- A row of teeth that gives a toy armoured car its face.
- It lies on a flat ledge in the nose. Datum: the middle of the ledge's front edge, at the ledge surface.
- The ledge runs back 12.8 mm to a wall. Cheeks stand 30.7 mm to each side and reach 2.8 mm ahead of the datum. It is open above.
- Two round sockets in the ledge, 3.3 mm across, 3.5 mm deep and open below, 8 mm behind the datum and 16.8 mm to each side.
- The body round it is ABS.
- Nothing may reach more than 25 mm ahead of the datum.
- Worst load: a child's hand, 50 N, down on the tip of one tooth.
- Children handle it, so no sharp corners.
- One per toy, 100,000 a year, from moulds that open straight.

Seven separate teeth would be seven things to glue, so they share one bar. ABS suits it, because it cements to the ABS ledge. It is injection moulded with a flat parting under the teeth.

The teeth are 2.6 mm thick and stand about 6.35 mm beyond the ledge. With 50 N at the tip, a flat tooth 5.8 mm wide would see 50 x 6.35 / 6.5 = 49 MPa, too near what ABS stands. A keel on top, 2.4 mm wide and 4 mm high, ties each tooth back to the bar and brings that down to about 16 MPa.

The bar is 12 mm deep, so nearly the whole ledge backs it. Two 3 mm pegs, 3.5 mm long, place it while the cement sets. Tooth corners have a 1.1 mm radius for small hands. The two end teeth are 1 mm wider than the rest.

CAD program (FreeCAD, mm):

```python
"""Tooth strip: seven flat teeth on a bar that reaches to the ledge's front edge.

X runs forward, Y to the left and Z up. The brief's datum lies at (207.05, 0, 38)."""

import math
import FreeCAD as App
import Part
from FreeCAD import Vector


def tan(degrees):
    return math.tan(math.radians(degrees))


SHELF, MOUTH_X = 38, 195  # the ledge on which the teeth lie
TEETH, TOOTH_PITCH, TOOTH_W, END_TOOTH_W, TOOTH_TIP, TOOTH_R = 7, 8.4, 5.8, 6.8, 213.4, 1.1
EJECTOR_X, EJECTOR_D, EJECTOR_DEPTH = 209.4, 3.4, 0.2  # marks under the middle and end teeth
JAW_T, JAW_L = 2.6, 12
KEEL_T, KEEL_H, KEEL_FROM, KEEL_TO = 2.4, 4, 202, 208  # the rib on each tooth, and where it has its full height
JAW_PEG_X, JAW_PEG_Y, JAW_PEG_D, JAW_PEG_L = 199, 16.8, 3, 3.5


def box(x0, x1, y0, y1, radius):
    return [(x0, y0, radius), (x1, y0, radius), (x1, y1, radius), (x0, y1, radius)]


def spaced(count, pitch):
    """Even steps about zero."""
    return [(k - (count - 1) / 2) * pitch for k in range(count)]


def figure(corners, z):
    """A closed wire at height z through square corners (x, y, radius)."""
    points = [Vector(x, y, z) for x, y, radius in corners]
    bends = []
    for i, point in enumerate(points):
        radius = corners[i][2]
        back = (points[i - 1] - point).normalize() * radius
        ahead = (points[(i + 1) % len(points)] - point).normalize() * radius
        middle = point + (back + ahead) * (1 - math.sqrt(0.5))
        bends.append((point + back, middle, point + ahead))
    edges = []
    for i, (start, middle, end) in enumerate(bends):
        if corners[i][2]:
            edges.append(Part.Arc(start, middle, end).toShape())
        edges.append(Part.LineSegment(end, bends[(i + 1) % len(bends)][0]).toShape())
    return Part.Wire(edges)


row = (TEETH - 1) / 2 * TOOTH_PITCH + END_TOOTH_W - TOOTH_W / 2
teeth = spaced(TEETH, TOOTH_PITCH)


def comb(z):
    """The outline of the bar and its teeth at height z, on walls that lean in as they rise."""
    inset = (z - SHELF) * tan(3)
    back, front, tip = MOUTH_X + inset, MOUTH_X + JAW_L - inset, TOOTH_TIP - inset
    corners = [(back, row - inset, TOOTH_R), (back, -row + inset, TOOTH_R)]
    for k, y in enumerate(teeth):
        y0 = (-row if k == 0 else y - TOOTH_W / 2) + inset
        y1 = (row if k == TEETH - 1 else y + TOOTH_W / 2) - inset
        if k > 0:
            corners.append((front, y0, 0))
        corners += [(tip, y0, TOOTH_R), (tip, y1, TOOTH_R)]
        if k < TEETH - 1:
            corners.append((front, y1, 0))
    return figure(corners, z)


strip = Part.makeLoft([comb(SHELF), comb(SHELF + JAW_T)], True, True)

keels, marks = [], []
keel_top = SHELF + JAW_T + KEEL_H
lean = KEEL_H * tan(2)
for k, y in enumerate(teeth):
    # A low keel ties the tooth back to the bar
    foot = figure(box(MOUTH_X + 2, TOOTH_TIP - 1, y - KEEL_T / 2, y + KEEL_T / 2, 0.9), SHELF + JAW_T)
    ridge = figure(box(KEEL_FROM + lean, KEEL_TO - lean, y - KEEL_T / 2 + lean, y + KEEL_T / 2 - lean, 0.9), keel_top)
    keels.append(Part.makeLoft([foot, ridge], True, True))
    if k in (0, TEETH // 2, TEETH - 1):
        marks.append(Part.makeCylinder(EJECTOR_D / 2, EJECTOR_DEPTH, Vector(EJECTOR_X, y, SHELF)))
strip = strip.multiFuse(keels).removeSplitter()
for mark in marks:
    strip = strip.cut(mark)
strip = strip.makeFillet(0.4, [e for e in strip.Edges if abs(e.CenterOfMass.z - keel_top) < 0.001])

peg_end = SHELF - JAW_PEG_L
pegs = [
    Part.makeCylinder(JAW_PEG_D / 2, JAW_PEG_L, Vector(JAW_PEG_X, side * JAW_PEG_Y, peg_end))
    for side in (1, -1)
]
strip = strip.multiFuse(pegs).removeSplitter()
strip = strip.makeChamfer(0.4, [e for e in strip.Edges if abs(e.CenterOfMass.z - peg_end) < 0.001])

result = strip
Part.show(result)
```
